- Links the piston of a small oil damper in an artificial hip to the eye that pulls it.
- Datum: the rod's piston end.
- The bronze piston is 5.5 mm long, tapped M8 × 0.75, in a 14 mm bore.
- A guide cap with a 6 mm bore, a lip seal and a wiper stands from 7.9 to 18 mm when the rod is fully out. The stroke is 14 mm inward.
- The eye's face lies at 33 mm. Its hole is tapped M5 × 0.5, with room for 7 mm of thread.
- 280 bar on the piston's rod side pull with 3.5 kN, repeated at every step.
- The eye is fitted last, when only the piston end can be held.
- It runs in oil inside, and in damp air outside.
- 150 are needed a year.

Fatigue in the small M5 thread decides this part. A thread that is pulled and released at each step soon cracks, so the eye is drawn hard onto a shoulder. With 4.5 N m the preload is roughly 4.5/(0.2 × 0.005) = 4.5 kN, above the 3.5 kN pull. A 4 mm waist lets the thread run out and meets the shoulder on a 0.5 mm radius. Its 12.6 mm² see 280 MPa from the pull alone. The shoulder's edge is broken by only 0.1 mm, which leaves 6.4 mm² of seat under about 700 MPa.

A 4 mm hexagon socket in the piston end holds the rod while the eye is tightened. The piston screws up against a 10 mm collar, and a short cone leads from there to the 5.96 mm shank. The rod is turned from 420, hardened and tempered tough, then ground and hard-chromed where it runs in the seal.

CAD program (CadQuery, mm):

```python
"""Hip piston rod. The cap's seals go on over a thimble that covers thread and shoulder.

z runs along the rod from the damper's swivel axis toward the eye; the piston end, the brief's datum, stands at z = 18.5.
"""

from math import acos, atan2, cos, degrees, dist, hypot, radians, sin, sqrt
import cadquery as cq

ROD_PITCH = {5: 0.5, 6: 0.75, 8: 0.75}
PLAY = 0.04


def polar(length, angle, start=(0, 0)):
    return (start[0] + length * cos(radians(angle)), start[1] + length * sin(radians(angle)))


def heading(a, b):
    return degrees(atan2(b[1] - a[1], b[0] - a[0]))


UPPER_LINK, FRONT_LINK, LOWER_LINK, REAR_LINK, ROD_LEVER = 27, 67, 56, 108, 23
REAR_LEAN = 4
UPPER_DROP = 8
LEVER_RISE = 15
LOWER_HINGE, UPPER_HINGE = (0, 0), polar(REAR_LINK, 90 - REAR_LEAN)
UPPER_BALL = polar(UPPER_LINK, 180 + UPPER_DROP, UPPER_HINGE)
DIAGONAL = hypot(*UPPER_BALL)
LOWER_BALL = polar(LOWER_LINK, heading(LOWER_HINGE, UPPER_BALL) + degrees(acos((DIAGONAL**2 + LOWER_LINK**2 - FRONT_LINK**2) / (2 * DIAGONAL * LOWER_LINK))))
ROD_BALL = polar(ROD_LEVER, LEVER_RISE, LOWER_BALL)
SWIVEL = (-18.5, -20)
RELIEF_L, RELIEF_R, ROD_NECK = 1, 0.5, 1.2  # rounded thread reliefs of the rods
HIP_DAMPER_L = dist(SWIVEL, ROD_BALL)
HIP_ROD_D = 6
HIP_PISTON_Z = (18.5, 24)
HIP_EYE_NECK = 14.5
ROD_COLLAR = (10, 1.5)
HIP_ROD = (HIP_ROD_D, 8, 5, HIP_PISTON_Z, HIP_DAMPER_L - HIP_EYE_NECK, 7)  # diameter, threads for piston and eye, piston, shoulder, length in the eye
HIP_ROD_EDGE, HIP_ROD_WAIST, HIP_ROD_KEY = 0.1, 4, (4, 3)  # the eye is drawn onto the rod's shoulder with 4.5 N m, against a key in the rod's foot


def hex_socket(z, flats, depth):
    return cq.Workplane("XY", origin=(0, 0, z)).polygon(6, 2 * flats / sqrt(3)).extrude(depth)


def piston_rod(d, foot_thread, head_thread, piston_z, shoulder, engaged, edge, waist):
    """A thread thicker than the rod takes the piston against a collar, which a cone leads into the rod."""
    foot, seat = piston_z
    top, tip = seat + ROD_COLLAR[1], shoulder + engaged
    foot_chamfer, head_chamfer = 0.6 * ROD_PITCH[foot_thread], 0.6 * ROD_PITCH[head_thread]
    root = foot_thread - 1.3 * ROD_PITCH[foot_thread]
    rod_r = (d - PLAY) / 2
    return (
        cq.Workplane("XZ")
        .moveTo(0, foot)
        # piston thread, its relief running into the collar on a radius
        .lineTo(foot_thread / 2 - foot_chamfer, foot)
        .lineTo(foot_thread / 2, foot + foot_chamfer)
        .lineTo(foot_thread / 2, seat - RELIEF_L - (foot_thread - root) / 2)
        .lineTo(root / 2, seat - RELIEF_L)
        .lineTo(root / 2, seat - RELIEF_R)
        .tangentArcPoint((RELIEF_R, RELIEF_R))
        # collar and rod
        .lineTo(ROD_COLLAR[0] / 2, seat)
        .lineTo(ROD_COLLAR[0] / 2, top)
        .lineTo((d + 1) / 2, top)
        .lineTo(rod_r, top + ROD_NECK)
        .lineTo(rod_r, shoulder - edge)
        .lineTo(rod_r - edge, shoulder)
        # waist and eye thread
        .lineTo(waist / 2 + RELIEF_R, shoulder)
        .tangentArcPoint((-RELIEF_R, RELIEF_R))
        .lineTo(waist / 2, shoulder + RELIEF_L)
        .lineTo(head_thread / 2, shoulder + RELIEF_L + (head_thread - waist) / 2)
        .lineTo(head_thread / 2, tip - head_chamfer)
        .lineTo(head_thread / 2 - head_chamfer, tip)
        .lineTo(0, tip)
        .close()
        .revolve(360, (0, 0, 0), (0, 1, 0))
    )


rod = piston_rod(*HIP_ROD, HIP_ROD_EDGE, HIP_ROD_WAIST)
result = rod.cut(hex_socket(HIP_PISTON_Z[0], *HIP_ROD_KEY))
```
